One person must be able to take off the end panel of a furnace's gas cabinet, since process tubes are drawn out that way. From mid-width on the lower rail's centre line, the frame has posts 900 mm apart, 50 mm rails centred at 0 and 2,145 mm, both for this panel alone, and M5 threads at ±400 mm, at heights of 12 and 2,133 mm. The cabinet is swept by air that leaves through a 147 mm bore in its roof and has to enter low down through this panel, by openings that stop a 12 mm finger; 20 panels are needed a year.

The panel is 896 × 2,191 mm, which leaves 2 mm at the posts and at the rails' outer edges. In 1.2 mm DC01 it weighs about 19 kg, within one person's reach but awkward to hold while turning screws. So it hangs: the two upper holes are keyholes, 12 mm for the screw's head and 5.5 mm above for its shank. Lifting by 10 mm frees it, and only the two lower screws come out. The sheet alone gives the hands no hold for that lift: its top and bottom edges lie flat on the rails, the gaps at the posts are 2 mm and the air slots 8 mm. So it carries two upright bow handles, screwed on from behind with M5 through 5.5 mm holes 168 mm apart, at ±300 mm and centred 1,100 mm up, just above the panel's centre of mass.

The sheet is laser cut, folded and powder coated. A 20 mm rib along each upright edge stiffens the long sheet. The ribs end 12 mm below the upper rail, which leaves room for the lift.

Forty-eight slots of 90 × 8 mm, centred 250 mm up, admit the air. Together they open 0.034 m², twice the outlet's 0.017 m², so the inlet doesn't throttle the sweep.

The model, in FreeCAD:

```python
"""Gas end panel."""

import math

import FreeCAD as App
import Part
from FreeCAD import Vector

X = Vector(1, 0, 0)
Z = Vector(0, 0, 1)
SIDES = (-1, 1)
BAR = 50
HALF = BAR / 2
THIN = 1.2
LONG_R = 3
CLEAR = {3: 3.4, 4: 4.5, 5: 5.5, 6: 6.6}  # clearance holes
WIDTH, TOP, UNDERSIDE = 1000, 2250, 55
SPAN = WIDTH - 2 * BAR
LOW_Z, ROOF_Z = UNDERSIDE + HALF, TOP - HALF  # middles of the rails
PANEL_GAP = 2
PANEL_RIB = 20
PANEL_SCREW_IN = 50
PANEL_SCREW_OFF = 12
PANEL_HOLE, KEYHOLE, KEYHOLE_LIFT = 7, 12, 10  # tall panels hang on their upper screws, and are lifted off them
VENT_L, VENT_W, VENT_PITCH = 90, 8, (110, 24)
END_HANDLES, HANDLE_PITCH = [(s * 300, 1100) for s in SIDES], 168  # upright bow handles, to lift the panel by


def holes(points, d):
    return [Part.makeCylinder(d / 2, 3 * THIN, Vector(x, y, -THIN)) for x, y in points]


def slot(a, b, d):
    """A slot of width d, with its end radii centred on a and b."""
    a, b = Vector(*a, -THIN), Vector(*b, -THIN)
    way = (b - a).normalize() * (d / 2)
    side = Z.cross(way)
    wire = Part.Wire([
        Part.LineSegment(a - side, b - side).toShape(),
        Part.Arc(b - side, b + way, b + side).toShape(),
        Part.LineSegment(b + side, a + side).toShape(),
        Part.Arc(a + side, a - way, a - side).toShape(),
    ])
    return Part.Face(wire).extrude(Z * (3 * THIN))


def rounded_square(x, y, size, r):
    box = Part.makeBox(size, size, 3 * THIN, Vector(x - size / 2, y - size / 2, -THIN))
    upright = [e for e in box.Edges if e.BoundBox.ZLength > 2 * THIN]
    return box.makeFillet(r, upright)


def grid(middle, pitch, count):
    return [(middle[0] + pitch[0] * (i - (count[0] - 1) / 2), middle[1] + pitch[1] * (j - (count[1] - 1) / 2)) for i in range(count[0]) for j in range(count[1])]


def flange(corner, out, length, t, height, r):
    """Folds an edge of a sheet in the XY plane up; corner is the middle of the outside corner."""
    way = out.cross(Z)
    start = corner - way * (length / 2)

    def at(u, v):
        return start + out * u + Z * v

    bend = r + t  # outside radius
    c = math.sqrt(0.5)
    wire = Part.Wire([
        Part.Arc(at(-bend, 0), at(-bend + bend * c, bend - bend * c), at(0, bend)).toShape(),
        Part.LineSegment(at(0, bend), at(0, height)).toShape(),
        Part.LineSegment(at(0, height), at(-t, height)).toShape(),
        Part.LineSegment(at(-t, height), at(-t, bend)).toShape(),
        Part.Arc(at(-t, bend), at(-bend + r * c, bend - r * c), at(-bend, t)).toShape(),
        Part.LineSegment(at(-bend, t), at(-bend, 0)).toShape(),
    ])
    return Part.Face(wire).extrude(way * length)


def lift_off_panel(width, low, high):
    """Lies on two rails, with a rib folded in along each upright edge; its origin is level with the middle of the lower rail."""
    w, h, lift = width - 2 * PANEL_GAP, high - low, KEYHOLE_LIFT
    flat = w - 2 * (LONG_R + THIN)
    sheet = Part.makeBox(flat, h - 2 * PANEL_GAP + BAR, THIN, Vector(-flat / 2, PANEL_GAP - HALF, 0))
    ribs = [flange(Vector(s * w / 2, (h - lift) / 2, 0), X * s, h - lift - BAR - 2 * PANEL_GAP, THIN, PANEL_RIB, LONG_R) for s in SIDES]
    panel = sheet.multiFuse(ribs).removeSplitter()

    xs = [s * (width / 2 - PANEL_SCREW_IN) for s in SIDES]
    upper = h - PANEL_SCREW_OFF
    panel = panel.cut(holes([(x, PANEL_SCREW_OFF) for x in xs], PANEL_HOLE))
    for x in xs:
        panel = panel.cut(slot((x, upper - lift), (x, upper), CLEAR[5]))
        panel = panel.cut(rounded_square(x, upper - lift, KEYHOLE, 2))
    return panel


def vents(middle, count):
    reach = (VENT_L - VENT_W) / 2
    return [slot((x - reach, y), (x + reach, y), VENT_W) for x, y in grid(middle, VENT_PITCH, count)]


def make_gas_end_panel():
    panel = lift_off_panel(SPAN, LOW_Z, ROOF_Z)
    panel = panel.cut(vents((0, 250), (6, 8)))
    panel = panel.cut(holes([(x, y + s * HANDLE_PITCH / 2) for x, y in END_HANDLES for s in SIDES], CLEAR[5]))
    return panel.removeSplitter()


result = make_gas_end_panel()
Part.show(result)
```
